Please draw the platform that carries the lidar on top of our mapping quadcopter. Its centre is the datum.

It stands on four round posts with M3 threads at x and y of ±30.05 mm. Above it, the lidar and its carrier, 0.3 kg together, float on eight silicone dampers. These button into 6.5 mm holes in 2 mm sheet, at (±40.5, ±10) and (±10, ±40.5). Four small blocks for a roll cage stand on top and are screwed from below with M3 at (39.6, ±30.4) and (-30.4, ±39.6).

The lidar's own four M3 screws, with 5.7 mm heads, point down at x = ±18, y = ±24. A driver must reach them from below. Propeller blades sweep 16 mm below its corners. The lidar pulls 9 N; upside down, each cage rib presses 19 N, 54.5 mm out. Room is 115 mm square; 20 a year.

Nine newtons over eight dampers is about 1.1 N each. A rib's 19 N, 12 mm beyond its post, gives about 21 MPa on 20 mm of width less the hole. The dampers ask for 2 mm sheet. I use phenolic laminate, routed and drilled flat, which is cheap in small numbers and light at the top of the aircraft.

The outline is a 104 mm square with 5 mm corners. That leaves about 8 mm of laminate outside the outer damper holes, and room under the cage's blocks.

A window of 44 x 56 mm opens the middle. Its 4 mm corners are centred on the lidar's screws, so each 5.7 mm head has just over 1 mm round it, and the driver goes straight in. The window still leaves 9 mm to the nearest damper holes. Screw holes for posts and cage are 3.4 mm. Nothing is formed downward, so the blades keep their 16 mm.

The part in OpenSCAD (millimetres):

```openscad
// Deck.

$fn = 96;

PLATE = 2;
M3_HOLE = 3.4;
CORNER_R = 5;
ARM_ANGLES = [225, 135, 45, 315];
DECK_POST_R = 42.5;
DECK_SIDE = 104;
DECK_WINDOW = [44, 56];  // a driver reaches the lidar's four screws through the window
DECK_WINDOW_CORNER = 4;
DAMPER_NECK = 6.5;
DAMPER_OUT = 40.5;
DAMPER_ACROSS = 10;
LIDAR_DAMPERS = [for (a = [-DAMPER_OUT, DAMPER_OUT], b = [-DAMPER_ACROSS, DAMPER_ACROSS], p = [[a, b], [b, a]]) p];
ARCH_T = 3;
CUBE = 10;
CUBE_R = 52;
CUBE_OFFSET = 2.5;

function cube_side(angle) = angle > 180 ? 1 : -1;  // all four brackets stand on the +x side of their ribs

module rounded_rectangle(size, r) {
    offset(r = r)
        square(size - 2 * [r, r], center = true);
}

module deck() {
    linear_extrude(PLATE)
        difference() {
            rounded_rectangle([DECK_SIDE, DECK_SIDE], CORNER_R);
            rounded_rectangle(DECK_WINDOW, DECK_WINDOW_CORNER);

            for (a = ARM_ANGLES)
                rotate(a) {
                    translate([DECK_POST_R, 0])
                        circle(d = M3_HOLE);
                    translate([CUBE_R - CUBE_OFFSET, cube_side(a) * (ARCH_T + CUBE) / 2])
                        circle(d = M3_HOLE);
                }

            for (p = LIDAR_DAMPERS)
                translate(p)
                    circle(d = DAMPER_NECK);
        }
}

deck();
```
